An underwater vehicle is hauled up, catch and all, by an eye midway between its two hulls, and this piece carries the eye. Take the hulls' flat end faces as y = 0, with y aft: each has an M6 thread, 12 mm deep, 80 mm to either side of the middle, and the spacing can be out by 1.5 mm. The eye is an M8 ring nut with a 20 mm collar and a 36 mm ring that stands upright, fore and aft, held by a bolt from below; it must end less than 23 mm aft, short of a cable socket, and it pulls with 370 N aft or upward, in sea water. Ahead of y = 0 the middle 140 mm are free; 100 are needed a year.

The piece is a beam on two screws, 160 mm apart. The pull bends it with 370 × 160 / 4 = 14.8 N m. I cut it from 12.7 mm plate of 6061-T6, 15 mm wide, and hard-anodise it against the sea.

The eye sits only 4 mm aft of the end faces, so its ring ends at 22 mm. That needs a round boss of 22 mm, which reaches 7 mm forward into the free space and blends into the bar with 20 mm radii. Beside the 9 mm bolt hole 13 mm of width remain, and an upward pull puts 42 MPa there.

The screws pass through the bar from its aft edge. One hole is round; the other is a slot with 3 mm of travel, which takes up the hulls' spacing either way. The outline comes from the laser, and the holes are cut afterwards.

The part in build123d (millimetres):

```python
"""Tow bar."""

from build123d import *

EDGE = 0.5
CLEAR = {2: 2.4, 3: 3.4, 4: 4.5, 5: 5.5, 6: 6.6, 8: 9}  # clearance holes
HULL_X = 122
TOW_SCREW_AT = (42, 28)
TOW_BAR_T, TOW_BAR_W, TOW_END, TOW_CORNER, TOW_SLOT = 12.7, 15, 11, 2, 3  # the slot takes up the hulls' spacing
TOW_BOSS_R, TOW_BLEND, EYE_AFT = 11, 20, 4  # the ring stands upright, fore and aft, and ends short of the tether's socket


def holes(places, d, depth, pointed=False):
    """Holes that enter at each place and run down its -z; pointed ones show the drill's cone."""
    with Locations(*places):
        add(turned([(0, 0), (0, -depth - 0.3 * d * pointed), (d / 2, -depth), (d / 2, 0)]), mode=Mode.SUBTRACT)


def half_section(points):
    """The sketch of a turned piece from (radius, z); a third number is the radius of the arc that leads to its point."""
    with BuildSketch(Plane.XZ) as sketch:
        with BuildLine():
            for a, b in zip(points, points[1:] + points[:1]):
                RadiusArc(a[:2], b[:2], -b[2]) if len(b) > 2 else Line(a[:2], b[:2])
        make_face()
    return sketch.sketch


def turned(points):
    with BuildPart() as piece:
        revolve(half_section(points), Axis.Z)
    return piece.part


TOW_HALF, EYE_SEAT = HULL_X - TOW_SCREW_AT[0], Pos(0, EYE_AFT, TOW_BAR_T / 2)


def tow_bar_sketch():
    """x across, y aft from the tail caps' end faces; a boss seats the eye."""
    with BuildSketch() as outline:
        RectangleRounded(2 * (TOW_HALF + TOW_END), TOW_BAR_W, TOW_CORNER, align=(Align.CENTER, Align.MIN))
        with Locations((0, EYE_AFT)):
            Circle(TOW_BOSS_R)
        fillet([v for v in outline.vertices().filter_by_position(Axis.X, -TOW_BOSS_R, TOW_BOSS_R) if abs(v.Y) < EDGE], TOW_BLEND)
    return outline.sketch


with BuildPart() as tow_bar:
    extrude(tow_bar_sketch(), amount=TOW_BAR_T / 2, both=True)
    with BuildSketch(Plane.XZ):
        with Locations((TOW_HALF, 0)):
            Circle(CLEAR[6] / 2)
        with Locations((-TOW_HALF, 0)):
            SlotCenterToCenter(TOW_SLOT, CLEAR[6])
    extrude(amount=-TOW_BAR_W, mode=Mode.SUBTRACT)
    holes([EYE_SEAT], CLEAR[8], TOW_BAR_T)

result = tow_bar.part
```
